Fingers wrap round this knob to turn the crank of a hand drill, so it must spin on its pin instead of rubbing the skin. From the face of the crank's boss rises a steel pin 7.5 mm in diameter and 25.6 mm long, topped by a head 9 mm across and 2.5 mm thick that keeps the knob on. The pin is put in through the top of the knob, then pressed into the crank and riveted at the back. The boss face is about 15 mm across. The pin stands 61.5 mm from the crank's axis, and everything must turn inside a 170 mm circle. The hand pushes with 30 N in normal use and 100 N at worst. The head should not touch the palm. The drill is kept in a damp shed; 30,000 knobs are made a year.

Polypropylene slides well enough on steel at hand speed and does not mind damp, so the knob is one injection moulding with a plain bore.

A 28.5 mm ball fills the fingers and stays 9 mm inside the allowed circle. Its centre is 25 mm above the boss, on a stem 13.5 mm wide at the foot. The bore is 7.8 mm at the ball's centre and widens to 8.2 mm at the foot for draft. Above the centre a 9.4 mm recess takes the pin's head, which ends about 10 mm below the top. The head overlaps the ledge below it by only 0.6 mm all round, a weak point if the knob is pulled hard.

A solid ball would sink, so it is cored from beneath. The wall is 3 mm at the top and thins to about 1 mm at the open rim, and six 1.4 mm ribs tie it to the stem.

CAD program (CadQuery, mm):

```python
"""Knob. A ball on a stem, cored and ribbed from beneath; z = 0 is the ball's centre."""

import math

import cadquery as cq

knob_d, knob_hole_d = 28.5, 9.4
knob_centre, knob_skirt, knob_stem_d, knob_wall, knob_ribs = 25, 7, 13.5, 3, 6
knob_play = 0.3
knob_pin_d = 7.5

inner = knob_d / 2 - knob_wall
ribs = (
    cq.Workplane("XY", origin=(0, 0, -knob_skirt))
    .polarArray(knob_stem_d / 2 + 2, 0, 360, knob_ribs)
    .rect(knob_stem_d / 2 + 1, 1.4)
    .extrude(knob_d, taper=-0.5, combine=False)
)
room = (
    cq.Workplane("XZ")
    .moveTo(0, -knob_skirt)
    .lineTo(inner + 0.15, -knob_skirt)
    .lineTo(inner, 0)
    .threePointArc((inner * math.sqrt(0.5), inner * math.sqrt(0.5)), (0, inner))
    .close()
    .revolve(360, (0, 0, 0), (0, 1, 0))
    .cut(ribs)
)

stem = (
    cq.Workplane("XY", origin=(0, 0, -knob_centre))
    .circle(knob_stem_d / 2)
    .extrude(knob_centre + inner - 1, taper=-1)
)
hole = cq.Workplane("XY").circle(knob_hole_d / 2).extrude(knob_d, taper=-0.7)
# the pin's bore widens towards the foot of the stem
pin = (
    cq.Workplane("XY", origin=(0, 0, -knob_centre))
    .circle((knob_pin_d + knob_play) / 2 + knob_centre * math.tan(math.radians(0.5)))
    .extrude(knob_centre, taper=0.5)
)

knob = (
    cq.Workplane("XY")
    .sphere(knob_d / 2)
    .workplane(offset=-knob_skirt)
    .split(keepTop=True)
    .cut(room)
    .union(stem)
    .cut(hole)
    .cut(pin)
    .edges(">Z")
    .fillet(0.6)
)

result = knob
```
